The stop button of a hand-held drone sits in its rim. A fingertip must work it at once, but a table or the flat side of a bag must not. Distances are along the button's axis, from the inner face of the rim wall.

- The wall has a 3 mm hole. Outside, the surface lies at 0.9 mm, with a finger dish 0.4 mm deep round the hole.
- Inside, a switch plunger 1.5 mm across ends 3.1 mm behind the wall. It needs 4 N and moves 0.25 mm.
- Sideways there is 2.15 mm from the axis to a rail on one side, and 2.4 mm to a light pipe on the other.
- The button must not fall out, and goes in from inside before the switch is in place.
- Yearly need: 200.

What separates a fingertip from a flat face is how far each can push. The stem is 1.3 mm long, so it stands 0.4 mm above the surface. Behind it the shoulder is 2.7 mm thick and stops 0.4 mm short of the plunger. A flat face uses up that idle 0.4 mm and goes no further. A finger reaches into the dish and adds the 0.25 mm that works the switch. The end is then about level with the edge of the hole.

The stem is 2.4 mm across, with 0.3 mm of play all round in the hole, so the grainy surface does not stick. The shoulder is 3.8 mm across, too big for the hole, and clears the rail by 0.25 mm when the stem is centred. That is less than the play in the hole, so a button pushed that way touches the rail first, and slides along its flat side.

PA12 is stiff enough for 4 N, and sintering needs no tool for 200 small pieces. The outer edge is rounded 0.3 mm for the finger.

The model, in CadQuery:

```python
"""Power button. Its shoulder bears on the inner face of the rim wall, at z = 0"""

import cadquery as cq

OUTER_R = 47.5
FACET_DEPTH = 1
WALL = 1
POWER_FACE = 40.4
SWITCH_H = 1.9
BUTTON_D = 2.4
BUTTON_PLAY = 0.4  # idle stroke. The button stands only this far proud, so a flat face cannot work it, but a fingertip in its dish can
DISH_X = 46.3
REAR_R = OUTER_R - FACET_DEPTH
REAR_FLAT = REAR_R - WALL - 0.1

button = (
    cq.Workplane("XY")
    .circle(BUTTON_D / 2)
    .extrude(DISH_X + BUTTON_PLAY - REAR_FLAT)
    .faces(">Z")
    .edges()
    .fillet(0.3)
)
shoulder = (
    cq.Workplane("XY")
    .circle(BUTTON_D / 2 + 0.7)
    .extrude(-(REAR_FLAT - POWER_FACE - SWITCH_H - BUTTON_PLAY))
)

result = button.union(shoulder)
```
